- Spreads the water of a fire nozzle into a thin cone-shaped sheet; 80 L/s at 1.0 MPa.
- Datum: shoulder of the stem that carries it, z along the jet.
- Stem: 19.05 across behind the shoulder, 12.94 pilot to z 6, then M12 to z 28.
- Held by an M12 lock nut, 18 across flats and 14.4 high, tightened with a socket from the front.
- Surrounding seat: a cone at 50° to the axis, from radius 37 at z 1.5 to radius 51.5 at z 13.7.
- The passage between them must narrow steadily and end at about 1,960 mm².
- Thrust: up to 6.6 kN forward. Grit in the water.
- Yearly need: 300.

The passage should speed the water up all the way to its edge, so the baffle's cone must be flatter than the seat's 50°. I take 62°, from a 26 nose to a 92 rim. The gap then falls from about 10 to 6.5 mm, and at a mean radius of 48.1 that is 2π × 48.1 × 6.5, about 1,960 mm².

The back of the cone can't be solid, or the nut would need a longer stem. A 34 recess leaves a 10 mm web under the nut, with room for a socket round it. The rim runs on straight for about 3.5 mm, which keeps it from being a knife edge.

I turn it from 6061 bar, with cone, seat and 13 bore in one chucking so that the gap is even all round. Hard anodising resists the grit.

The part in OpenSCAD (millimetres):

```openscad
// Baffle.

$fn = 192;

BAFFLE_R = 46;
BAFFLE_NOSE_R = 13;
BAFFLE_ANGLE = 62;
BAFFLE_L = 21;
BAFFLE_WEB = 10;

BORE_R = 6.5;
POCKET_R = 17;
POCKET_FILLET = 1;
POCKET_CHAMFER = 1;
EDGE_CHAMFER = 0.5;

// The half section (radius, z) of a round piece.
module half_section() {
    polygon(concat(
        [
            [BORE_R, EDGE_CHAMFER],
            [BORE_R + EDGE_CHAMFER, 0],
            [BAFFLE_NOSE_R, 0],
            [BAFFLE_R, (BAFFLE_R - BAFFLE_NOSE_R) / tan(BAFFLE_ANGLE)],
            [BAFFLE_R, BAFFLE_L - EDGE_CHAMFER],
            [BAFFLE_R - EDGE_CHAMFER, BAFFLE_L],
            [POCKET_R + POCKET_CHAMFER, BAFFLE_L],
            [POCKET_R, BAFFLE_L - POCKET_CHAMFER]
        ],
        [
            for (i = [0 : 12])
                let (a = -90 * i / 12)
                [
                    POCKET_R - POCKET_FILLET + POCKET_FILLET * cos(a),
                    BAFFLE_WEB + POCKET_FILLET + POCKET_FILLET * sin(a)
                ]
        ],
        [[BORE_R, BAFFLE_WEB]]
    ));
}

rotate_extrude()
    half_section();
```
